- Shuts off the air at the end of an air cylinder's outward stroke, so that the last 25 mm or so are cushioned. It also passes the piston's push, up to 21.8 kN, to the rod.
- Datum: the piston's front face, measuring forward.
- Rod: 20.59 mm journal, with a shoulder 25.3 mm across at 30.
- At the end of the stroke, a floating rubber seal with a 30.7 mm lip lies with that lip's near edge at 4.4. The wall behind the seal is bored 33 mm, and the gland's end is at 30.6.
- The seal is entered at up to 500 mm/s, six times a minute, and must not be cut.
- Moist air. 300 a year.

The rod's shoulder sets the length at 30 mm, which stops 0.6 mm short of the gland. The outside is 31.7 mm: it stretches the seal's lip by 1 mm and passes the wall with 0.65 mm on each side.

The nose is the part that protects the seal. It tapers at 15° over its last 3 mm, and a 1 mm radius at the edge brings the end face down to about 28.6 mm, smaller than the lip. Sealing starts about 24.5 mm before the end.

Push goes through a narrow ring at the rod's shoulder. Between the 0.5 mm chamfer in the bore and the 25.3 mm shoulder there are 136 mm², so 160 MPa. Drawn 11SMnPb30 carries that, and it turns quickly.

Outside and bore are cut in one chucking to keep them concentric. Tumbling and nickel plating give a smooth surface that does not rust under the rubber.

The part in build123d (millimetres):

```python
"""Cushion sleeve."""

from math import radians, tan
from build123d import *

inch = 25.4
edge_break = 0.5
journal_bore = 13 / 16 * inch
cushion_d = 31.7
sleeve_length = 30
cushion_taper, cushion_angle, cushion_nose_r = 3, 15, 1


def half_section(*corners):
    """Half of a round piece's section, from (diameter, z) corners."""
    with BuildSketch(Plane.XZ) as half:
        with BuildLine():
            Polyline(*[(d / 2, z) for d, z in corners], close=True)
        make_face()
    return half.sketch


def rim(part, d, z):
    """The round edges of diameter d that lie at height z."""
    return [e for e in part.edges().filter_by(GeomType.CIRCLE) if abs(2 * e.radius - d) < 0.01 and abs(e.arc_center.Z - z) < 0.01]


def flare(length, angle):
    """What a cone of that half angle gains in diameter over its length."""
    return 2 * length * tan(radians(angle))


def cushion_body(length):
    """The sleeve's outside, from the piston's face to the nose, whose unbroken taper lifts the seal's lip."""
    nose_d = cushion_d - flare(cushion_taper, cushion_angle)
    with BuildPart() as body:
        revolve(half_section((0, 0), (cushion_d, 0), (cushion_d, length - cushion_taper), (nose_d, length), (0, length)), Axis.Z)
        fillet(rim(body, nose_d, length), cushion_nose_r)
        chamfer(rim(body, cushion_d, 0), edge_break)
    return body.part


with BuildPart() as sleeve:
    add(cushion_body(sleeve_length))
    Hole(journal_bore / 2)
    chamfer(rim(sleeve, journal_bore, sleeve_length), edge_break)

result = sleeve.part
```
